Inside each end of a coater's screen console, a bar joins the 4.76 mm aluminium cheek to a removable steel floor, 3.04 thick. Taking x from the cabinet's middle, y from its front and z from the bench, the cheek's inner face is at x 125.2 and its foot runs from y -116 to 84, while the floor's upper face lies at z 26 and its M4 × 8 screws come from below at x 118.9, y -80 and 20. Someone may pull the console up by its nose at y -116 with 100 N, which about the rear screws puts 100 × 136 / 100 / 2 = 68 N on each front screw; two bars per machine make 600 a year.

The floor's screws need a thread that the cheek can't give: M4 tapped into its 4.76 mm edge would leave walls of 0.4 mm. A separate bar along the foot of the cheek solves this.

I use standard flat bar, 12.7 × 6.35 mm, so only sawing, drilling and tapping remain. Its width puts the screws on its middle line, 6.35 mm from the cheek. The threads go right through, so they need no depth control and the tap's chips fall out. The screws engage 5 mm, and 68 N on about π × 4 × 5 × 0.5 = 31 mm² of thread is 2 MPa.

The two holes are 100 mm apart, and the bar runs on 15 mm past each, which gives 130 mm along which to weld it to the cheek. 6061 aluminium welds to the cheek and takes a cleaner thread than soft sheet. The bar is tumbled, then powder coated with the console. Plugs keep the powder out of both threads, where a coat of some 0.08 mm would stop the screws.

The part in OpenSCAD (millimetres):

```openscad
// Console bar. The origin is the middle of its lower face, which lies at x 118.9 (or -118.9), y -30, z 26 in the cabinet.

$fn = 96;

SIDES = [-1, 1];  // front, rear
CONSOLE_BAR = 12.7;
CONSOLE_BAR_T = 6.35;
CONSOLE_BAR_L = 130;
CONSOLE_BAR_PITCH = 100;
eps = 0.01;

module block(x0, x1, y0, y1, z0, z1) {
    translate([x0, y0, z0])
        cube([x1 - x0, y1 - y0, z1 - z0]);
}

module bore(d, z0, z1, places = [[0, 0]]) {
    for (p = places)
        translate([p[0], p[1], z0 - eps])
            cylinder(d = d, h = z1 - z0 + 2 * eps);
}

difference() {
    block(-CONSOLE_BAR / 2, CONSOLE_BAR / 2, -CONSOLE_BAR_L / 2, CONSOLE_BAR_L / 2, 0, CONSOLE_BAR_T);
    bore(4, 0, CONSOLE_BAR_T, [for (s = SIDES) [0, s * CONSOLE_BAR_PITCH / 2]]);
}
```
